Needed: a brace under the rear edge of the shelf that carries our boring machine's crank.

The shelf is 15 mm thick and sticks out 323 mm from an upright steel plate. That plate reaches 222 mm below the shelf's underside and 11 mm past the shelf's rear edge. The crank's axis is upright, 230 mm out from the plate, and the shelf's rear edge lies 117 mm behind it. A sheet guard round the pulley below ends 104 mm behind the same axis, so the brace must fit between 104 and 117 mm.

The crank's rod pulls and pushes 2 kN toward and away from the upright plate, 124 mm above the shelf's underside, up to 108 times a minute at full stroke. A second brace stands under the front edge, but an opening for the drive belts leaves it only 8 mm deep below the crank, so reckon this one with the whole force. The shelf is also tied to the machine's bed, but don't count on that.

150 a year; dusty, dry workshop.

The rod's force acts above the shelf and tries to rock it up and down, so the shelf needs depth below it. This brace is a flat plate of S235, 10 mm thick, laser-cut and welded to the shelf and the upright plate.

It runs the full 323 mm of the shelf. At the root it is 84 mm deep, where it meets the upright plate, and it tapers straight to 18 mm at the tip, since beyond the crank there is little left to carry.

The hardest-worked place is below the crank's axis, where the plate is 37 mm deep. The whole force, 2 kN, acts about 143 mm above the middle of that section. Without any help from the shelf this gives 286,000 / (10 x 37² / 6) = about 125 N/mm² in bending, which is too much to rely on for a force that reverses all day. With the 15 mm shelf welded on top it is much less: counting the 76 mm of shelf between the crank housing's hole and the rear edge, about 37 N/mm², which S235 bears.

Ten millimetres, set flush with the shelf's edge, leaves 3 mm to the pulley's guard. Nothing passes through at the rear, so the plate has no opening.

The part in FreeCAD (millimetres):

```python
"""Rear gusset, the brace under the shelf's rear edge.

x runs out from the upright plate, y backward from the middle of the gusset's thickness, which lies 112 behind the crank's axis, and z up from the shelf's underside.
"""

import FreeCAD as App
import Part
from FreeCAD import Vector

BACK = Vector(0, 1, 0)


def about(middle, width):
    return (middle - width / 2, middle + width / 2)


LENGTH = 1800
END_X = LENGTH / 2
SHELF_TOP = 677
SHELF_THICK = 15
SHELF_END = 1243
GUSSET_ROOT, GUSSET_TIP = 578, 644
ARM_X = END_X + 20


def gusset():
    top = SHELF_TOP - SHELF_THICK
    front, back = about(0, 10)
    points = [(0, 0), (0, GUSSET_ROOT - top), (SHELF_END - ARM_X, GUSSET_TIP - top), (SHELF_END - ARM_X, 0)]
    outline = Part.makePolygon([Vector(x, front, z) for x, z in [*points, points[0]]])
    return Part.Face(outline).extrude(BACK * (back - front))


result = gusset()
Part.show(result)
```
